House a control board in the vented rear bay of a robotic mower, where spray gets in when the machine is hosed down (IPX6). 300 boxes a year; money for tooling is short.

From the middle of the box's underside:

- Board: 126 x 120 mm and 2.4 mm thick, on 6 mm standoffs with M3 studs 4.5 mm long, at ±34 mm along and ±54 mm across.
- Eight leads of 5 to 6 mm enter through M12 x 1.5 cable glands with bodies 16.5 mm wide: three at the front end, five at the rear.
- Below, four rubber mounts with M5 threads stand at ±75.4 mm along and ±69.4 mm across.
- A flat 6.35 mm lid closes the top. It must open for service.
- Room: 200 x 170 mm, 70 mm high, glands not counted.
- The board switches 5 A at 24 V and needs its heat led away.

A die-cast box would need a tool that 300 a year can't repay. A folded box has seams. I mill it from a block of 6061-T6: no joints, and the metal spreads the heat.

The block is 160 x 148 x 49 mm with 8 mm walls, enough for the glands' threads. The pocket's corners have a 12 mm radius, so a stout cutter can go 40 mm deep.

The lid seals on an O-ring of 2.5 mm cord in a groove 1.9 mm deep, which squeezes it by 24%. Four 5.5 mm holes run down the corners, outside the groove. The same screws hold lid and box and enter the mounts, and no water path leads from them to the pocket.

The floor is 9 mm thick. The standoffs' M3 holes go 7 mm deep and stay blind. Gland holes lie 20 mm up, just above the board's top at 17.4 mm, and those at the rear are 24 mm apart. So only glands pass the walls.

The part in CadQuery (millimetres):

```python
"""Controller box. Milled from the solid; only the glands pass its walls."""

import cadquery as cq

CLEAR = {3: 3.4, 4: 4.5, 5: 5.5, 6: 6.6, 8: 9, 10: 11, 12: 13.5}  # clearance holes
PITCH = {3: 0.5, 4: 0.7, 5: 0.8, 6: 1, 8: 1.25, 10: 1.5, 12: 1.75, 16: 2, 20: 2.5}
SIDES = (-1, 1)
BOX_LONG = 160
BOX_W = 148
BOX_H = 49
BOX_WALL = 8
BOX_FLOOR = 9
BOX_CORNER = 12
LID_SCREWS, BOX_GLAND_Z = [(a * (BOX_LONG / 2 - 4.6), b * (BOX_W / 2 - 4.6)) for a in SIDES for b in SIDES], 20  # outside the seal
GROOVE_W = 3.175
GROOVE_DEEP = 1.9
GROOVE_OUT = 3.2
BOX_GLANDS = [(-1, y) for y in (-40, 0, 40)] + [(1, y) for y in (-48, -24, 0, 24, 48)]  # end wall, place across
STANDOFF_THREAD = 5.5
BOARD_SCREWS = [(a * 34, b * 54) for a in SIDES for b in SIDES]


def tap_blind(part, plane, points, d, depth):
    """Blind tapped holes: the thread, and the tap drill three pitches further."""
    part = part.copyWorkplane(plane).pushPoints(points).hole(d, depth)
    return part.copyWorkplane(plane).pushPoints(points).hole(d - PITCH[d], depth + 3 * PITCH[d])


POCKET = (BOX_LONG - 2 * BOX_WALL, BOX_W - 2 * BOX_WALL, BOX_CORNER)


def round_pocket(out, z, height):
    """A block from z up, its outline that far outside the box's pocket."""
    return (
        cq.Workplane("XY", origin=(0, 0, z))
        .rect(POCKET[0] + 2 * out, POCKET[1] + 2 * out)
        .extrude(height)
        .edges("|Z")
        .fillet(POCKET[2] + out)
    )


box = cq.Workplane("XY").box(BOX_LONG, BOX_W, BOX_H, centered=(True, True, False))
box = box.cut(round_pocket(0, BOX_FLOOR, BOX_H))

groove = round_pocket(GROOVE_OUT + GROOVE_W / 2, BOX_H - GROOVE_DEEP, GROOVE_DEEP).cut(
    round_pocket(GROOVE_OUT - GROOVE_W / 2, BOX_H - GROOVE_DEEP, GROOVE_DEEP)
)
box = box.cut(groove)

box = box.copyWorkplane(cq.Workplane("XY", origin=(0, 0, BOX_H))).pushPoints(LID_SCREWS).hole(CLEAR[5], BOX_H)
box = tap_blind(box, cq.Workplane("XY", origin=(0, 0, BOX_FLOOR)), BOARD_SCREWS, 3, STANDOFF_THREAD)

for side in SIDES:
    glands = (
        cq.Workplane("YZ", origin=(side * BOX_LONG / 2, 0, 0))
        .pushPoints([(across, BOX_GLAND_Z) for end, across in BOX_GLANDS if end == side])
        .circle(12 / 2)  # M12 x 1.5
        .extrude(-side * (BOX_WALL + 1))
    )
    box = box.cut(glands)

result = box
```
